A fuel tank needs a raised mouth that takes a quarter-turn cap. Datum: the mouth's axis, on the tank's flat top.
- Tank: 0.8 mm steel, with a flat 102 mm across round a 45 mm hole.
- Strainer: rim 51 mm across on the flat, tabs 16 mm high; it lifts out through the mouth.
- Cap: its skirt is 89 mm inside; a 55 mm ring guides it into the mouth.
- Cap, seal: pressed down by a ring from 67 to 72.4 mm across.
- Cap, latch: a steel strip, 61 × 24 mm, pulls up from below and hangs 3.7 mm under the mouth's top face. Its 10 mm crest has 20 degree slopes and must click up 0.6 mm.
- Cap, stops: two opposite lugs, 2.6 mm wide, reach out to 31 mm radius, 38 degrees from the latch. They must stop the cap at both ends of 90 degrees.
- Petrol inside, rain outside. 20,000 a year.

The neck is a shallow cup drawn from 1 mm DC01, which welds to the tank. It is 80 mm across, inside the cap's skirt, and its 97 mm foot fits the tank's flat. At 22 mm high it leaves 2.3 mm between the latch and the strainer's tabs.

The top turns in to a 56 mm mouth, which the 55 mm guide ring and the 51 mm strainer pass and under which the 61 mm latch catches by 2.5 mm at each end. Two wide notches let the latch in, and their ends stop the lugs after 90 degrees. Two narrow ones, 13.4 mm wide, take the crest: 10 mm plus the slopes' width at 0.6 mm depth.

All notches end at 65.8 mm across, just inside the seal's 67 mm ring, so the seal always bears on unbroken metal. The bayonet is pierced after drawing, because drawing would pull the notches out of shape.

CAD program (OpenSCAD, mm):

```openscad
// Filler neck.

$fn = 96;

NECK_D = 80;
NECK_H = 22;
NECK_T = 1;
NECK_FOOT = 97;
NECK_MOUTH = 56;
NOTCH_D = 66;
LATCH_T = 0.8;
LATCH_FLAT = 10;
LATCH_SLOPE = 20;
DETENT = 0.6;
CAP_TURN = 90;
LUG_AT = 38;
LUG_W = 2.6;

eps = 0.01;

function arc(centre, radius, from, to, steps = 10) = [
    for (i = [0 : steps])
        let (a = from + (to - from) * i / steps)
        centre + radius * [cos(a), sin(a)]
];

module neck_form() {
    r = NECK_D / 2 - NECK_T;
    top = NECK_H - NECK_T;
    foot_x = r + 4.2;
    foot_z = 4.2;
    rim_x = r - 2.2;
    rim_z = top - 2.2;

    rotate_extrude($fn = 144)
        polygon(concat(
            [[0, NECK_H]],
            arc([rim_x, rim_z], NECK_H - rim_z, 90, 0),
            arc([foot_x, foot_z], foot_z - NECK_T, 180, 270),
            [[NECK_FOOT / 2, NECK_T], [NECK_FOOT / 2, 0]],
            arc([foot_x, foot_z], foot_z, 270, 180),
            arc([rim_x, rim_z], top - rim_z, 0, 90),
            [[0, top]]
        ));
}

// The bayonet: two wide notches, whose ends stop the cap's lugs, and two narrow ones, into which the latch clicks when shut
module neck_mouth() {
    latch_w = LATCH_FLAT + 2 * DETENT / tan(LATCH_SLOPE) + LATCH_T * tan(LATCH_SLOPE / 2);

    linear_extrude(NECK_H + eps)
        intersection() {
            union() {
                circle(d = NECK_MOUTH);
                for (turn = [LUG_AT, LUG_AT + 180])
                    rotate(turn) square(NOTCH_D);
                for (stop = [LUG_AT, LUG_AT + CAP_TURN])
                    rotate(stop) square([NOTCH_D, LUG_W + 0.2], center = true);
                square([NOTCH_D, latch_w], center = true);
            }
            circle(r = NOTCH_D / 2 - 0.1);
        }
}

difference() {
    neck_form();
    neck_mouth();
}
```
